This piece hangs a soap bottle and its pump in a wall dispenser and keeps them square. Heights are from the mid-plane of its rails, distances from the pump's axis. A pump nut must turn in it: the nut's waist is 40.2 mm across, from 1.5 below to 1.3 above, between a 41.2 mm bead underneath and a 41.6 mm shoulder on top. The dispenser takes two rails 4.8 wide, 6 high and 38 long, 61.6 over their outer faces, and its key needs a slot 2 wide and 14 long from the back, against the inside of the left rail. Behind the neck, the bottle has a tongue 20 wide, reaching 29 back, with its underside at 7.8; a 51.6 mm neck ring lies at 7.8 to 10.2 and the bottle's floor at 13.8. The nut pushes up with 60 N, the bottle weighs 11 N and may twist with 1 N m. 100,000 a year, indoors.

The nut has to turn while the rails stay put, so this is a plain ring that snaps into the nut's waist. I mould it in PP, which stretches the 2% needed to pass the 41.2 mm bead with a 40.4 mm hole. The plate is 2.6 mm thick in a 2.8 mm groove.

The mould parts through the plate. The rails are rounded and cored from above, leaving 1.5 mm walls. The key slot and a shorter slot at the front cut the left rail off from the plate except for a bridge 16 mm long, which I thicken to 3.6 mm. With half of the 60 N at the rail's outer edge, 30 × 6.8 / (16 × 3.6² / 6) gives 6 MPa.

At the back a fork rises to 13 mm, just under the bottle's floor. Its 20.4 mm notch leaves the tongue 0.2 mm a side, and its prongs stand just clear of the neck ring. A twist of 1 N m loads one prong with 40 N.

The model, in CadQuery:

```python
"""Key collar."""

import math

import cadquery as cq

WALL = 1.2
STOUT_WALL = 1.5
PLAY = 0.2
RUN = 0.1
LEAD_IN = 0.4
WAIST_R = 20.1
PLATE_T = 2.6
PLATE_DEPTH = 48
PLATE_CORNER_R = 12
RAIL_X, RAIL_W, RAIL_T, RAIL_L, RAIL_R = 28.4, 4.8, 6, 38, 2
KEYWAY_W, KEY_RIB_W, KEY_RIB_T, KEYWAY_FRONT, KEYWAY_BACK = 2, 1.6, 4.6, 8, 14
FORK_W, FORK_H, NOTCH_H = 38, 13, 6.8
LUG_R = 2.5
TONGUE_W = 20

keyway, notch = (RAIL_W + KEYWAY_W) / 2 - RAIL_X, TONGUE_W / 2 + PLAY
prong = [(notch, NOTCH_H, LUG_R), (notch + 0.05, FORK_H, 0.8), (FORK_W / 2 - 0.3, FORK_H, 3), (FORK_W / 2, 0)]

rail = cq.Workplane().box(RAIL_W, RAIL_L, RAIL_T).edges().fillet(RAIL_R)

# leads the fill cap's torque from the bottle to the rails, past the pump's thread
fork = (
    cq.Workplane("XZ", origin=(0, PLATE_DEPTH / 2, 0))
    .polyline([(x, z) for x, z, *_ in prong] + [(-x, z) for x, z, *_ in prong[::-1]])
    .close()
    .extrude(-PLATE_T)
)
for x, z, radius in prong[:-1]:
    fork = (
        fork.edges("|Y")
        .filter(lambda e: abs(abs(e.Center().x) - x) < 0.01 and abs(e.Center().z - z) < 0.01)
        .fillet(radius)
    )
draft = FORK_H * math.tan(math.radians(1))
fork = fork.intersect(
    cq.Workplane("YZ")
    .polyline([
        (PLATE_DEPTH / 2, 0),
        (PLATE_DEPTH / 2 + PLATE_T, 0),
        (PLATE_DEPTH / 2 + PLATE_T - draft, FORK_H),
        (PLATE_DEPTH / 2 + draft, FORK_H),
    ])
    .close()
    .extrude(FORK_W, both=True)
)

fork_base = (  # under the fork
    cq.Workplane()
    .box(FORK_W + 2, PLATE_DEPTH / 2 + PLATE_T + 1, PLATE_T, centered=(True, False, True))
    .edges("|Z")
    .fillet(STOUT_WALL)
)
part = (
    cq.Workplane()
    .box(2 * RAIL_X - RAIL_W - 2 * KEYWAY_W, PLATE_DEPTH, PLATE_T)
    .edges("|Z")
    .fillet(PLATE_CORNER_R)
    .union(fork_base)
)
# the rims, and the two upright inner corners beside the fork's base
part = (
    part.edges()
    .filter(
        lambda e: abs(e.Center().z) > PLATE_T / 4
        or (abs(e.Center().x) > FORK_W / 2 and 20 < e.Center().y < 22)
    )
    .fillet(LEAD_IN)
)
part = (
    part.union(cq.Workplane().box(2 * RAIL_X, RAIL_L - RAIL_W, PLATE_T))
    .union(fork)
    .union(rail.translate((RAIL_X, 0, 0)))
    .union(rail.translate((-RAIL_X, 0, 0)))
)

cores = (
    cq.Workplane(origin=(0, 0, RAIL_T / 2))
    .pushPoints([(RAIL_X, 0), (-RAIL_X, 0)])
    .slot2D(RAIL_L - 2 * RAIL_W, RAIL_W - 2 * STOUT_WALL, 90)
    .extrude(STOUT_WALL - RAIL_T, taper=1)
)
part = part.cut(cores)  # the rails are cored

key_rib = (
    cq.Workplane("YZ", origin=(keyway + KEYWAY_W / 2, 0, 0))
    .rect(RAIL_L - RAIL_R, KEY_RIB_T)
    .extrude(KEY_RIB_W)
    .edges("|X")
    .fillet(KEY_RIB_W)
)
bridge = (  # bridge between the keyways
    cq.Workplane(origin=(keyway - WALL / 2, (KEYWAY_FRONT - KEYWAY_BACK) / 2, -PLATE_T / 2))
    .box(KEYWAY_W + WALL, RAIL_L - KEYWAY_FRONT - KEYWAY_BACK, KEY_RIB_T - PLATE_T)
)
part = part.union(key_rib).union(bridge)

for end, length in ((-1, KEYWAY_FRONT), (1, KEYWAY_BACK)):  # the receiver's key enters the back one
    part = part.cut(
        cq.Workplane(origin=(keyway, end * RAIL_L / 2, 0)).box(KEYWAY_W, 2 * length, RAIL_T)
    )

result = part.cut(cq.Workplane().cylinder(2 * RAIL_T, WAIST_R + RUN))
```
